- Job: one of two crossing levers in 160 mm combination pliers, with the left jaw, half the joint and the core of the right handle.
- Datum: pivot axis at the head's middle plane; X right, Y to the nose, Z front (mm). The head is 10 thick.
- Rivet: 8.03 neck, pressed in; 90° head, 11 across, flush at Z 5.
- Other half: disc of radius 11 behind Z 0; cutting edge at X 0, Z 2, Y 11 to 22; toothed arc Y 22 to 34; 1 mm serrations Y 34 to 46; stop shoulder 23° below −X. It swings 44°.
- Soft grip: blind bore to Y −104.7, stretching 0.3 a side; its mouth takes the last 1.5 of the handle's 10 thick root. Outer wall X, width × thickness: 13.5, 8.8 × 8.8 at Y −15; 18.5, 5.0 × 7.8 at Y −58; 21.7, 2.0 × 4.8 at Y −102.5.
- Load: 500 N at Y −100, cutting hard wire at Y 13.
- One hardening available.
- 300,000 a year.

The load is bending on a long, slim handle, so this is a C45 drop forging tempered to 47 HRC. At Y −58 the tang is 5.6 × 8.4 mm. With a section modulus near 29 mm³, 500 N × 42 mm gives about 720 MPa, against a yield near 1,300 MPa.

The front disc is 22 mm across and 5 mm thick, which leaves the rear half of the head to the mating disc with 0.1 mm of play round its rim. The corners beside the disc have 1.2 mm radii for the quench. The jaw's heel lies 21° above −X, so it meets the 23° shoulder after 44°.

The cutting wedge is 90° with a 0.1 mm land, ground from the bore. Hard wire would dent it at 47 HRC, 11 short of the 58 it needs, while at 58 throughout the slim handle could snap. The one hardening available goes to the whole forging, so the edge alone is induction hardened to 58 HRC by an outside hardener, before riveting. That sends 300,000 halves a year out and back. The two edges butt, so the other half's designer is asked for 58 HRC on that edge too.

The fine teeth are set back so the jaws stay 0.3 mm apart and the edges meet first. Forged barbs 0.4 mm high bite into the grip.

The model, in CadQuery:

```python
"""Fixed half."""

from math import cos, hypot, radians, sin, tan
import cadquery as cq

thick, nose_thick, taper_y = 10, 7, 25  # the jaws thin from the pipe grip to the nose
face_z = thick / 2
nose_x, nose_y = 3.4, 46
cheek_x, cheek_y = 13, 17.5
facet_line = [(-2, nose_y), (-10.4, 20), (-cheek_x, 6.5)]  # at the head's full thickness
facet_angle = 30  # from the flank
disc_r, rim_play = 11, 0.1
lap_z = 0.01  # each lap face stands this far off the middle plane
heel_angle, shoulder_angle = 21, 23
corner_r = 1.2  # the corners beside the disc are round for the quench
root_angle, root_length = 13, 13  # the handle's root ends inside the grip
pipe_x, pipe_y, pipe_length, pipe_r = 3.15, 28, 12, 9.5
pipe_pitch, pipe_tooth = 2, 0.9
tooth_pitch, tooth_height, jaw_gap = 1, 0.5, 0.3
bevel_x, bevel_angle, bevel_end = 3, 40, 25
bevel_start = disc_r  # square to the fixed half's disc
edge_z, edge_land, edge_angle = 2, 0.1, 50  # the edges butt on their lands
back_angle, back_width, back_end, back_r = 40, 4.5, 24, 3  # the bevel behind the edge
back_start = disc_r
pocket_y, pocket_length, pocket_width, pocket_z = 17.3, 14, 9, 0.3  # it clears a wire that lies against the disc
pocket_draft, pocket_r = 7, 1.5
bore_d = 8
sink_d = 11
tang_draft, tang_round = 7, (0.3, 0.3)
tang_rows = [(12.8, -9.6, 9.6, root_angle, 9.6), (13.8, -15, 9.4, 12, 9.4), (14.6, -22, 9, 10, 9.2), (15.8, -32, 8.3, 7, 9),
             (17.3, -45, 7.1, 3, 8.7), (18.8, -58, 5.6, 0, 8.4), (20.2, -70, 5.1, 0, 7.9), (21.5, -82, 4.8, 0, 7.2),
             (22.1, -93, 4, 0, 6.4), (22, -102.5, 2.6, 0, 5.4)]
tang_tip = 1.8
barb_rows, barb_height, barb_length, barb_inset = tang_rows[5:8], 0.4, 4, 0.6  # forged on both faces, they bite into the grip
core_angle = 7  # off Y, the way that the soft grip is pushed on
core_slope = tan(radians(core_angle))


def sections(rows):
    """Rounded half sections that stand on the parting plane."""
    wires = []
    for x, y, width, slant, thickness in rows:
        h, a = thickness / 2, radians(slant)
        back, belly, lean = tang_round[0] * width, tang_round[1] * width, 0.7 * h * tan(radians(tang_draft))
        plane = cq.Plane(origin=(x, y, 0), xDir=(-cos(a), -sin(a), 0), normal=(-sin(a), cos(a), 0))
        section = (
            cq.Workplane(plane)
            .bezier([(0, 0), (lean, 0.7 * h), (0.35 * back, h), (back, h)])
            .lineTo(width - belly, h)
            .bezier([(width - 0.35 * belly, h), (width - lean, 0.7 * h), (width, 0)], includeCurrent=True)
            .close()
        )
        wires.append(section.val())
    return wires


def half_taper(rows):
    """A tapered bar above the parting plane, with a domed tip."""
    x, y, width, slant, thickness = rows[-1]
    dome = [(tang_tip * sin(radians(a)), cos(radians(a))) for a in (0, 25, 50, 70)]
    tip = [(x + out * core_slope - width * (1 - f) / 2, y - out, width * f, slant, thickness * f) for out, f in dome]
    taper = cq.Workplane("XY")
    for stretch in (rows[:4], rows[3:7], [*rows[6:-1], tip[0]], tip):
        taper = taper.union(cq.Workplane(obj=cq.Solid.makeLoft(sections(stretch))))
    return taper


def half_tang():
    """The tang above the parting plane. Each barb has a ramp toward the tip and a steep face toward the head."""
    tang = half_taper(tang_rows)
    for x, y, width, slant, thickness in barb_rows:
        rises = ((0.8, -0.3), (0, barb_height), (-barb_length, -0.3))
        rows = [(x - barb_inset - dy * core_slope, y + dy, width - 2 * barb_inset, slant, thickness + 2 * rise) for dy, rise in rises]
        tang = tang.union(cq.Workplane(obj=cq.Solid.makeLoft(sections(rows), True)))
    return tang


def jaw_and_root(z, height):
    """The two ends of the head, before the teeth are broached."""
    a = radians(root_angle)
    jaw = (
        cq.Workplane("XY", origin=(0, 0, z))
        .polyline([(0, 0), (tooth_height, 0), (tooth_height, nose_y), (-nose_x, nose_y), (-cheek_x, cheek_y),
                   (-cheek_x, cheek_x * tan(radians(heel_angle)))])
        .close()
        .extrude(height)
    )
    root = (
        cq.Workplane("XY", origin=(0, 0, z))
        .polyline([(0, 0), (root_length * sin(a), -root_length * cos(a)), (cheek_x, cheek_x * tan(a) - root_length / cos(a)),
                   (cheek_x, -cheek_x * tan(radians(shoulder_angle)))])
        .close()
        .extrude(height)
    )
    return jaw.union(root)


def corners(body, r):
    """Where heel, shoulder and root meet a circle about the pivot, from the lowest up."""
    edges = body.edges("|Z").filter(
        lambda e: abs(hypot(e.Center().x, e.Center().y) - r) < 1e-4 and e.Center().x < r - 0.1
    )
    return sorted(edges.vals(), key=lambda e: e.Center().y)[:3]


def disc_layer():
    """The half of the thickness in which the disc joins jaw and root."""
    height = face_z - lap_z
    disc = cq.Workplane("XY", origin=(0, 0, lap_z)).circle(disc_r).extrude(height)
    body = disc.union(jaw_and_root(lap_z, height))
    return body.newObject(corners(body, disc_r)).fillet(corner_r)


def lap_layer():
    """The other half of the thickness, which leaves room for the mate's disc."""
    height = face_z + lap_z
    room = cq.Workplane("XY", origin=(0, 0, -face_z)).circle(disc_r + rim_play).extrude(height)
    body = jaw_and_root(-face_z, height).cut(room)
    return body.newObject(corners(body, disc_r + rim_play)[1:]).fillet(corner_r)


def jaw_gaps():
    """What the broach takes from the inside of the jaw: cutter, pipe grip and fine teeth. The fine teeth of the two halves mesh."""
    start, end = pipe_y - pipe_length / 2, pipe_y + pipe_length / 2
    pipe = [start + k * pipe_pitch / 2 for k in range(1, round(2 * pipe_length / pipe_pitch))]
    fine = range(round(2 * (nose_y - end) / tooth_pitch) + 1)
    profile = [(0, 0), (0, start),
               *[(-pipe_x + (y - pipe_y) ** 2 / (2 * pipe_r) + pipe_tooth * (k % 2), y) for k, y in enumerate(pipe)],
               *[(((-1) ** k * tooth_height - jaw_gap) / 2, end + k * tooth_pitch / 2) for k in fine]]
    gaps = cq.Workplane("XY").polyline([(2, 0), (2, nose_y), *profile[::-1]]).close().extrude(thick, both=True)
    return gaps.cut(cq.Workplane("XY").circle(disc_r).extrude(thick, both=True))


def jaw_slopes():
    """What the dies leave out above the parting plane: the facet along the back of the jaw, and the taper of the nose."""
    facet, lean = cq.Edge.makeThreePointArc(*[cq.Vector(x, y, 0) for x, y in facet_line]), face_z * tan(radians(facet_angle))
    center, r = facet.arcCenter(), facet.radius()
    slopes = (
        cq.Workplane("XZ", origin=(center.x, center.y, 0))
        .polyline([(r - lean, thick), (r + lean, 0), (r + thick, 0), (r + thick, thick)])
        .close()
        .revolve(360, (0, 0, 0), (0, 1, 0))
    )
    nose = cq.Plane(origin=(0, taper_y, face_z), xDir=(1, 0, 0), normal=(0, face_z - nose_thick / 2, nose_y - taper_y))
    return slopes.union(cq.Workplane(nose).rect(4 * cheek_x, 2 * nose_y).extrude(face_z))


def pocket():
    """The forged oval behind the edges, of which each half has one side."""
    return (
        cq.Workplane("XY", origin=(0, pocket_y, -face_z))
        .slot2D(pocket_length, pocket_width, 90)
        .extrude(face_z - pocket_z, taper=pocket_draft)
        .faces(">Z")
        .edges()
        .fillet(pocket_r)
    )


tang, slopes = half_tang(), jaw_slopes()
half = (
    disc_layer()
    .union(lap_layer())
    .cut(slopes)
    .cut(slopes.mirror("XY"))
    .cut(pocket())
    .union(tang)
    .union(tang.mirror("XY"))
    .cut(jaw_gaps())
)

# Flat bevel, and the steeper ground edge, induction hardened to 58 HRC
for run, angle in ((bevel_x, bevel_angle), ((face_z - edge_z - edge_land / 2) / tan(radians(edge_angle)), edge_angle)):
    half = half.cut(
        cq.Workplane("XZ", origin=(0, bevel_end, 0))
        .polyline([(-run, face_z), (0, face_z - run * tan(radians(angle))), (0, face_z)])
        .close()
        .extrude(bevel_end - bevel_start)
    )

# Back bevel
a, middle = radians(back_angle), (0, (back_start + back_end) / 2, edge_z - edge_land / 2)
half = half.cut(
    cq.Workplane(cq.Plane(origin=middle, xDir=(cos(a), 0, sin(a)), normal=(sin(a), 0, -cos(a))))
    .placeSketch(cq.Sketch().rect(2 * back_width, back_end - back_start).vertices().fillet(back_r))
    .extrude(thick)
)

# Rivet hole
half = (
    half.copyWorkplane(cq.Workplane("XY", origin=(0, 0, face_z)))
    .pushPoints([(0, 0)])
    .cskHole(bore_d, sink_d, 90)
)

result = half
```
